A stabilised camera sits inside a hollow ball under a drone's nose and is loaded through one flat side. We need the closure for that side, which also carries the camera and one end of the tilt axis. From the ball's centre, the flat side is 35 mm out. Its round opening is 83.4 mm in diameter and 2 mm deep, with screw bosses for 2.2 mm screws 37 mm above and below the axis. A hollow axle with a 9.7 mm spigot is bonded in on the axis. The camera weighs 135 g; its underside is 20 mm below centre, with M2.5 threads in the ball's middle plane, 15 mm ahead and 15 mm behind. The ball is 54.5 mm in radius inside. Movement under 3 g blurs the picture, so keep it near 0.1 mm. One per aircraft, 150 a year.

Lid and camera bracket in one piece means that the camera can be screwed on and wired outside the ball, then pushed in. Sintered PA12 makes the disc, shelf and ribs together without a tool.

The disc is 83 mm in diameter and 2 mm thick at its rim, so it lies flush. Within a circle of 65 mm it is thickened inward to 6 mm. It has a 10 mm hole for the axle and two 2.4 mm screw holes.

A shelf 42 mm wide and 2.5 mm thick reaches under the camera, past the middle plane, with two 2.9 mm holes for its screws. Stiffness sets its form. At 3 g the camera weighs 4 N, 29 mm from the disc's thick middle. A plain shelf would sag about 0.35 mm, with a modulus of 1,700 MPa. Two ribs below it, 2 mm thick and reaching 4.5 mm down, cut that to 0.07 mm. The disc's own flex comes on top. Only two screws hold the disc, 74 mm apart, and the shelf loads it with about 130 N mm. If it were 2 mm thick all over, then, taken as a strip 80 mm wide, it would tilt by 0.009 rad if the screws clamp its ends fully and by 0.018 rad if they don't, which would move the camera by another 0.3 to 0.6 mm. That is why its middle is 6 mm thick, in a circle that stays 1 mm clear of the screw bosses. Three times the thickness is 27 times as stiff. Allowing for the narrower circle and the thin rim at the screws, the disc tilts by about 0.001 rad even if its ends aren't clamped, which adds 0.03 mm at the camera. With the shelf's 0.07 mm that makes about 0.1 mm together, which must still be tested. The thickening costs about 12 g. The ribs stop 4 mm short of the screws' line, which leaves room for the heads.

CAD program (build123d, mm):

```python
"""Ball lid. Closes the ball, and carries the camera and the tilt axle"""

from build123d import *

BALL_HALF = 35
LID_D = 83
LID_SCREW_R = 37
CAMERA = (38, 58, 40)
CAMERA_SCREWS = (-15, 15)
SIDE_WALL = 2
MIDDLE = (65, 6)  # diameter and thickness of the disc's stiff middle, which clears the ball's screw bosses
ADD = Mode.ADD
CUT = Mode.SUBTRACT
X = Vector(1, 0, 0)
Z = Vector(0, 0, 1)


def about(middle, width):
    return middle - width / 2, middle + width / 2


def block(xs, ys, zs, mode=ADD):
    with Locations((min(xs), min(ys), min(zs))):
        Box(*(abs(b - a) for a, b in (xs, ys, zs)), align=Align.MIN, mode=mode)


def boss(start, way, d, length, mode=ADD):
    with Locations(Plane(start, z_dir=way).location):
        Cylinder(d / 2, length, align=(Align.CENTER, Align.CENTER, Align.MIN), mode=mode)


def bore(start, way, d, length, lead=0):
    """A hole, with a lead-in chamfer at its mouth."""
    boss(start, way, d, length, CUT)
    if lead:
        with Locations(Plane(start, z_dir=way).location):
            Cone(d / 2 + lead, d / 2, lead, align=(Align.CENTER, Align.CENTER, Align.MIN), mode=CUT)


AXLE_D = 10

floor = -CAMERA[2] / 2
with BuildPart() as lid:
    boss((-BALL_HALF, 0, 0), X, LID_D, SIDE_WALL)
    boss((-BALL_HALF, 0, 0), X, *MIDDLE)
    block((1 - BALL_HALF, 8), about(0, 42), (floor - 2.5, floor))
    for y in (-8, 8):
        block((1 - BALL_HALF, -4), about(y, 2), (floor - 7, floor))
    bore((-BALL_HALF, 0, 0), X, AXLE_D, MIDDLE[1], 0.3)
    for side in (1, -1):
        bore((-BALL_HALF, 0, side * LID_SCREW_R), X, 2.4, SIDE_WALL)
    for y in CAMERA_SCREWS:
        bore((0, y, floor), -Z, 2.9, 3)

result = lid.part
```
